In a servo motor's stator, this part keeps the copper coils off the iron of one slot. A motor has 18 slots, so 72,000 are needed a year.

From the stator's axis:
- The slot's round floor has a 3.02 mm radius, centred at 29.5 mm.
- Its flanks close in at 10° each to the slot's centre line, down to 3.6 mm apart at 22.3 mm. A 2.2 mm mouth opens there towards the bore.
- The stack is 80 mm long, with punched edges.
- The coil's wires run straight for 3.2 mm beyond each end before they bend.
- A wedge inserted with the coil closes the mouth. It bears on this part's inner sides from 23.4 to 26.5 mm.

The winding is fed from a 700 V link, is soaked in resin and may reach 155 °C. Copper needs all the room it can get.

Insulation here is a trade between voltage and copper space. A 0.25 mm foil takes only half a millimetre from a slot 6 mm wide. The foil is PET faced with aramid, class F, to suit 155 °C.

The section is a U that follows the floor and both flanks and stops at 22.3 mm, where the mouth begins. It stays open there so that the coil can be drawn in. The wedge then laps both legs by 3 mm from inside and closes the path to the tooth tips.

At 86 mm it stands 3 mm out of the stack at each end. That keeps the wires away from the sharp end sheets and adds creepage distance, yet it ends just before the coil bends, so the bend does not tear it.

A plain rectangle folds into this shape. It is cut on a steel-rule die and folded hot over a pin; resin later fixes it in the slot.

The part in FreeCAD (millimetres):

```python
"""Slot liner."""

import math
import FreeCAD as App
import Part
from FreeCAD import Vector

STACK_L = 80
SLOTS = 18
SLOT_TOP = 22.3
SLOT_CENTRE = 29.5
TOOTH_W = 4.2
LINER_T, LINER_OVER = 0.25, 3
LINER_L = STACK_L + 2 * LINER_OVER


def slope(degrees):
    return math.tan(math.radians(degrees))


def polar(r, degrees):
    return r * math.cos(math.radians(degrees)), r * math.sin(math.radians(degrees))


SLOT_LEAN = 180 / SLOTS
SLOT_R = polar(SLOT_CENTRE, SLOT_LEAN)[1] - TOOTH_W / 2


def slot_outline(top, inset=0):
    r = SLOT_R - inset
    back, across = polar(r, 90 + SLOT_LEAN)
    flank, mouth = SLOT_CENTRE + back, across - (SLOT_CENTRE + back - top) * slope(SLOT_LEAN)
    start, end = Vector(flank, across, 0), Vector(flank, -across, 0)
    sides = Part.makePolygon([start, Vector(top, mouth, 0), Vector(top, -mouth, 0), end])
    arc = Part.Arc(end, Vector(SLOT_CENTRE + r, 0, 0), start).toShape()
    return Part.Face(Part.Wire(sides.Edges + [arc]))


outer = slot_outline(SLOT_TOP).extrude(Vector(0, 0, LINER_L))
inner = slot_outline(SLOT_TOP, LINER_T).extrude(Vector(0, 0, LINER_L))
liner = outer.cut(inner)

result = liner
Part.show(result)
```
